This is the thumb piece on the tail of a sliding bar that opens a hand-held claw. Its front face is the datum. The 15 mm square bar ends there in a shoulder, with a tenon of 15 x 8 mm standing 4 mm into the piece and a 2.5 mm hole, 10 mm deep, up its middle for an M3 x 12 thread-forming countersunk screw. After 18 mm of travel the same face stops against the flat back of a grip, round a square opening that is 16.5 mm wide at its broken edge. A hand may push with 150 N or pull with 100 N, bare-skinned and indoors. The yearly need is 30.

The thumb wants a broad, smooth face, and the stop needs a rim round the grip's opening. A disc 27 mm across gives both. On the stop, 150 N spreads over some 230 mm², well under 1 MPa.

It is PLA, printed thumb face down, with 0.8 mm broken edges. The 90° countersink carries itself in that position and sinks the screw flush under the thumb.

The socket is 4.2 mm deep, so the push goes into the bar's shoulder and not onto the tenon's end. At 8.4 mm thick the disc keeps a 4.2 mm floor for the screw and lets 7.6 mm of it reach into the bar. A 100 N pull then loads the formed thread with 1.4 MPa and the seat under the head with about 6 MPa.

The model, in FreeCAD:

```python
"""Button. Z = 0 is the face that meets the grip."""

import FreeCAD as App
import Part
from FreeCAD import Vector

EDGE = 0.5  # broken edges and lead-ins
CLEAR_HOLE = 3.4  # ISO 273, medium
COUNTERSINK_D = 6.3
PLUNGER = 15
TENON_W, TENON_L, SOCKET_PLAY = 8, 4, 0.15
SOCKET = (PLUNGER + 2 * SOCKET_PLAY, TENON_W + 2 * SOCKET_PLAY)
SOCKET_DEPTH = TENON_L + 0.2  # the shoulder bears, not the tenon's end
BUTTON_D, BUTTON_T, BUTTON_EDGE = 27, 8.4, 0.8


def end_face(shape, end):
    """The lowest (0) or highest (-1) face."""
    return sorted(shape.Faces, key=lambda f: f.CenterOfMass.z)[end]


def rims(shape):
    return end_face(shape, 0).OuterWire.Edges + end_face(shape, -1).OuterWire.Edges


def mouth(shape, end):
    face = end_face(shape, end)
    return [e for w in face.Wires if not w.isSame(face.OuterWire) for e in w.Edges]


bottom = Vector(0, 0, -BUTTON_T)
button = Part.makeCylinder(BUTTON_D / 2, BUTTON_T, bottom)
button = button.makeChamfer(BUTTON_EDGE, rims(button))

# socket for the plunger's tenon, and a screw that lies flush under the thumb
socket = Part.makeBox(*SOCKET, SOCKET_DEPTH, Vector(-SOCKET[0] / 2, -SOCKET[1] / 2, -SOCKET_DEPTH))
button = button.cut(socket)
button = button.makeChamfer(EDGE, mouth(button, -1))
hole = Part.makeCylinder(CLEAR_HOLE / 2, BUTTON_T, bottom)
countersink = Part.makeCone(COUNTERSINK_D / 2, CLEAR_HOLE / 2, (COUNTERSINK_D - CLEAR_HOLE) / 2, bottom)  # 90 degrees
button = button.cut(hole).cut(countersink)

result = button
Part.show(result)
```
